- Closes the front of a mains box and carries the whole box on the rear face of a beam. It also holds the emergency stop button, which faces the operator past the beam's end.
- Datum: the box's axis; x toward the beam, y up.
- Box: a 64 × 100 mm profile with 4 mm corner radius and M3 threads at x ±28, y ±46.
- Beam: lies in front of this part from x 5 onward, end cap included, and from y −39 to 51, flat against it. Level slots for M5 nuts at y −24, 6 and 36.
- Column: carries the beam from below, in front of this part from x 9 to 39 and from y −39 down, its rear face flush with the beam's.
- A solder reel's collar behind the beam leaves room up to x 64.
- Stop button: 16 mm body, 30 mm head in front, 20 mm ring nut inside the box.
- Loads: a box of about 1 kg reaching 155 mm to the rear; a 100 N slap on the button.
- It must be earthed through its screws.
- 200 a year.

Cover and bracket can be one flat plate: the 64 × 100 mm box end with a 25 mm wing toward the beam. It is laser-cut from 3 mm 6061-T6 and left bare, so that its screws bond it to earth.

Three 5.5 mm holes at x 40 meet the three slots, so the box hangs on 60 mm of height.

The stop button's hole, 16.2 mm, is at x −11, y 6. Its 30 mm head then ends at x 4, 1 mm clear of the beam's cap. A 100 N slap acts 51 mm from the screw line. The plate there, less its three holes, has (100 − 16.5) × 3² / 6 = 125 mm³, so the stress is 5,100 / 125 = 41 MPa.

The four M3 holes are countersunk from the front. The one at x 28, y 46 lies behind the beam and the one at x 28, y −46 behind the column, where a screw head standing out would hold the plate off its seat.

CAD program (FreeCAD, mm):

```python
"""Box front, drawn lying on its front face: z, UP in this program, points to the rear."""

import FreeCAD as App
import Part
from FreeCAD import Vector

UP = Vector(0, 0, 1)
CELL = 30
PAD_H = 4
BASE_TOP = PAD_H + CELL
COLUMN_L = 140
BEAM_CELLS = 3
BEAM_BOTTOM = BASE_TOP + COLUMN_L
BEAM_TOP = BEAM_BOTTOM + BEAM_CELLS * CELL
BEAM_Z = (BEAM_BOTTOM + BEAM_TOP) / 2
CLEAR = {3: 3.4, 4: 4.5, 5: 5.5}
SINK = {3: 6.8, 4: 9.1}
BOX_W = 64
BOX_H = 100
BOX_R = 4
BOX_PORTS = (BOX_W - 2 * BOX_R, BOX_H - 2 * BOX_R)
BOX_Z = 213
FRONT_T = 3
FRONT_WING = 25
BOX_SCREWS = [(BOX_W / 2 + 8, BEAM_Z + k * CELL - BOX_Z) for k in (-1, 0, 1)]
STOP_AT, STOP_HOLE = (-11, BEAM_Z - BOX_Z), 16.2  # the stop button faces the operator, past the beam's end


def square(pitch, across=None):
    return [(x * pitch / 2, y * (across or pitch) / 2) for x in (-1, 1) for y in (-1, 1)]


part = Part.makeBox(BOX_W + FRONT_WING, BOX_H, FRONT_T, Vector(-BOX_W / 2, -BOX_H / 2, 0))
part = part.makeFillet(BOX_R, [e for e in part.Edges if e.BoundBox.ZLength > FRONT_T / 2])

for x, y in BOX_SCREWS:
    part = part.cut(Part.makeCylinder(CLEAR[5] / 2, FRONT_T, Vector(x, y, 0), UP))
part = part.cut(Part.makeCylinder(STOP_HOLE / 2, FRONT_T, Vector(*STOP_AT, 0), UP))

# 90 degree countersinks, open on the front face
sink_depth = (SINK[3] - CLEAR[3]) / 2
for x, y in square(*BOX_PORTS):
    part = part.cut(Part.makeCylinder(CLEAR[3] / 2, FRONT_T, Vector(x, y, 0), UP))
    part = part.cut(Part.makeCone(SINK[3] / 2, CLEAR[3] / 2, sink_depth, Vector(x, y, 0), UP))

result = part
Part.show(result)
```
